On a drone's folding arm, a threaded sleeve locks the joint. When unscrewed it must not run off the arm. Design the stop that catches it.
- The sleeve slides over a plastic spigot of 44 mm diameter, from which a 40 mm tube emerges.
- The stop face must lie 9 mm short of the spigot's end.
- The sleeve's internal thread is M48, and its end strikes the stop. Behind the thread the sleeve's bore is 51.1 mm, widening to 51.6 mm at its mouth, and it must pass freely over the stop.
- The stop goes on after the sleeve and stays for good.
- A strong hand can drive the sleeve against it with about 600 N.
- Wet, with farm chemicals; 6,000 a year.

The sleeve has to be on the arm first, so the stop can't be moulded with the spigot. A separate ring, bonded on, solves that.

Its outside is 50.4 mm. That is larger than the M48 thread, so the thread's end meets a full shoulder, and it leaves 0.35 mm a side in the narrowest part of the sleeve's bore.

Inside, a 44.2 mm counterbore goes 9 mm over the spigot. A 2 mm lip then closes down to 40.4 mm around the tube. The lip butts on the spigot's end and sets the stop face at the right place with no gauge. The sleeve pushes the ring away from that end, so the bond alone holds it. It covers π x 44 x 9 = 1,240 mm², so 600 N is only 0.5 MPa.

The ring is turned and bored from 6061-T6 tube and parted off at 11 mm. A small lead-in at the mouth helps it over the adhesive.

The model, in CadQuery:

```python
"""Stop ring. z = 0 is the stop face, and Z runs toward the spigot's end. SPIGOT_END and STOP_RING_X are measured along the arm from the folding joint's pin."""

import cadquery as cq

TUBE_D = 40
BOND_GAP = 0.2  # on the diameter, between the spigot and the counterbore
SPIGOT_D, SPIGOT_END = 44, 104
STOP_RING_D, STOP_RING_L, STOP_RING_X = 50.4, 11, 95


def turned(profile):
    """Revolves (radius, z) points about Z."""
    return cq.Workplane("XZ").polyline(profile).close().revolve(360, (0, 0), (0, 1))


STOP_RING = [(SPIGOT_D / 2 + 0.35, 0), (STOP_RING_D / 2, 0), (STOP_RING_D / 2, STOP_RING_L), (TUBE_D / 2 + 0.2, STOP_RING_L),
             (TUBE_D / 2 + 0.2, SPIGOT_END - STOP_RING_X), ((SPIGOT_D + BOND_GAP) / 2, SPIGOT_END - STOP_RING_X), ((SPIGOT_D + BOND_GAP) / 2, 0.3)]

result = turned(STOP_RING)
```
